Front wall of a wood crusher's chamber. Sizes are from the rotor's axis, seen from the front: x right, y up.

- The welded shell under it has outer radius 355, then falls at 20° to an outlet at x -452, between y -542 and -284. Its end wall stands at x -355, down to y -238.
- A hinged hood covers the part above y 0 and left of x 55. Its shell, inside radius 349 about (0, 18), also closes over this wall's top. A lip on the hood reaches behind this wall to x 67, and closes the slot between the two.
- A 96 hub turns in the wall; the slot round it may be 4.
- A hopper, inside x 69 to 261, is welded on. Its floor meets the wall at y -60, rising outward at 56°; its roof meets it at 223.
- Anvils 12 thick pass through along both hopper walls, up to y 172 (left) and 140 (right).
- Seen along the slope, the knives sweep radius 276 about (0, 27).
- Two M5 cable clips: (323.5, 115) and (323.5, 10).
- Blows to 8 kN arrive through the hopper. 300 a year.

The hopper passes on blows of 8 kN, so it belongs on the fixed casing and not on a hood that opens. This wall therefore rises behind it in one piece. It is 6 mm S235, cut by laser, with the two clip holes tapped.

The raised part starts at x 63, which leaves 8 to the hood's edge and laps 4 over the lip that closes this slot. Its top has radius 347, 2 inside the hood's shell. Below the axis, a half hole of 104 leaves the slot of 4 round the hub.

The throat is 168 wide between the anvils. Its upper outer corner follows the 276 circle, so wood can't enter where no knife passes. Beside it, a notch 12 wide lets each anvil through, with 2 to spare above it, measured square to the slope.

The model, in CadQuery:

```python
"""Casing front. The side and outer anvils reach through notches beside its throat."""

from math import cos, radians, sin, sqrt, tan
import cadquery as cq

PLATE_T = 6
SHELL_T = 4
AXIS_Z = 635
CASE_R, CASE_Y = 355, 140
AIR_HOLE_D = 104
FLOOR_ANGLE, ROOF_ANGLE = 20, 25
OUTLET_X, OUTLET_H = -452, 250
OUTLET_LOW = OUTLET_X * tan(radians(FLOOR_ANGLE)) - CASE_R / cos(radians(FLOOR_ANGLE))
OUTLET_HIGH = OUTLET_LOW + OUTLET_H + SHELL_T / cos(radians(FLOOR_ANGLE)) + SHELL_T / cos(radians(ROOF_ANGLE))
ROOF_KNEE = OUTLET_HIGH - (OUTLET_X + CASE_R) * tan(radians(ROOF_ANGLE))
HOOD_RISE = 18  # straight skirt under the arch
WRAPPER_R = CASE_R - PLATE_T  # inside; this one skin is the milling chamber's wall
CREST_X, CREST_R = 63, WRAPPER_R - 2  # the casing's front rises behind the hopper, and the hood's wrapper closes over its edge
HOPPER_X0 = 65
HOPPER_X1 = 265
HOPPER_Z = 575
HOPPER_ANGLE = 56
HOPPER_X = (HOPPER_X0 + HOPPER_X1) / 2
THROAT_Z0 = 572
THROAT_Z1 = 858
THROAT_R = 276
THROAT_PLAY = 2
ANVIL_T = 12
SIDE_EDGE_N, OUTER_EDGE_N = 130, 112  # the outer anvil's edge ends where the knives' tips leave it
DISC_Y = -122
THROAT_LIFT = (CASE_Y + DISC_Y) * tan(radians(HOPPER_ANGLE))  # the log passes the casing's front so much higher than it meets the disc
CLIP_SCREW_AT = 11.5
CLIP_SCREW_D = 5
WALL_CLIP_X = 312
WALL_CLIPS_Z = (750, 645)
WALL_CLIP_HOLES = [(WALL_CLIP_X + CLIP_SCREW_AT, z - AXIS_Z) for z in WALL_CLIPS_Z]


def polar(r, angle, centre=(0, 0)):
    return (centre[0] + r * cos(radians(angle)), centre[1] + r * sin(radians(angle)))


def span(x0, y0, x1, y1):
    """The corners of a rectangle."""
    return [(x0, y0), (x1, y0), (x1, y1), (x0, y1)]


casing = (
    cq.Workplane("XY")
    .moveTo(CASE_R, 0)
    .lineTo(-CASE_R, 0)
    .lineTo(-CASE_R, ROOF_KNEE)
    .lineTo(OUTLET_X, OUTLET_HIGH)
    .lineTo(OUTLET_X, OUTLET_LOW)
    .lineTo(*polar(CASE_R, FLOOR_ANGLE - 90))
    .threePointArc(polar(CASE_R, (FLOOR_ANGLE - 90) / 2), (CASE_R, 0))
    .close()
    .extrude(PLATE_T)
)

# it rises behind the hopper
crest = (
    cq.Workplane("XY")
    .moveTo(CREST_X, 0)
    .lineTo(CREST_R, 0)
    .lineTo(CREST_R, HOOD_RISE)
    .threePointArc(
        polar(CREST_R, 45, (0, HOOD_RISE)),
        (CREST_X, HOOD_RISE + sqrt(CREST_R**2 - CREST_X**2)),
    )
    .close()
    .extrude(PLATE_T)
)

# throat: the knives' circle, seen along the hopper's floor
low, high, left, right = THROAT_Z0 - AXIS_Z, THROAT_Z1 - AXIS_Z, HOPPER_X0 + SHELL_T, HOPPER_X1 - SHELL_T
throat = (
    cq.Workplane("XY")
    .moveTo(0, THROAT_LIFT)
    .circle(THROAT_R)
    .extrude(PLATE_T)
    .intersect(
        cq.Workplane("XY")
        .polyline(span(left + ANVIL_T, low, right - ANVIL_T, high))
        .close()
        .extrude(PLATE_T)
    )
)
for x0, x1, edge_n in ((left, HOPPER_X, SIDE_EDGE_N), (HOPPER_X, right, OUTER_EDGE_N)):
    top = HOPPER_Z - AXIS_Z + (edge_n + THROAT_PLAY) / cos(radians(HOPPER_ANGLE))
    throat = throat.union(
        cq.Workplane("XY").polyline(span(x0, low, x1, top)).close().extrude(PLATE_T)
    )

air_hole = cq.Workplane("XY").circle(AIR_HOLE_D / 2).extrude(PLATE_T)
clip_holes = cq.Workplane("XY").pushPoints(WALL_CLIP_HOLES).circle(CLIP_SCREW_D / 2).extrude(PLATE_T)

result = casing.union(crest).cut(air_hole).cut(throat).cut(clip_holes)
```
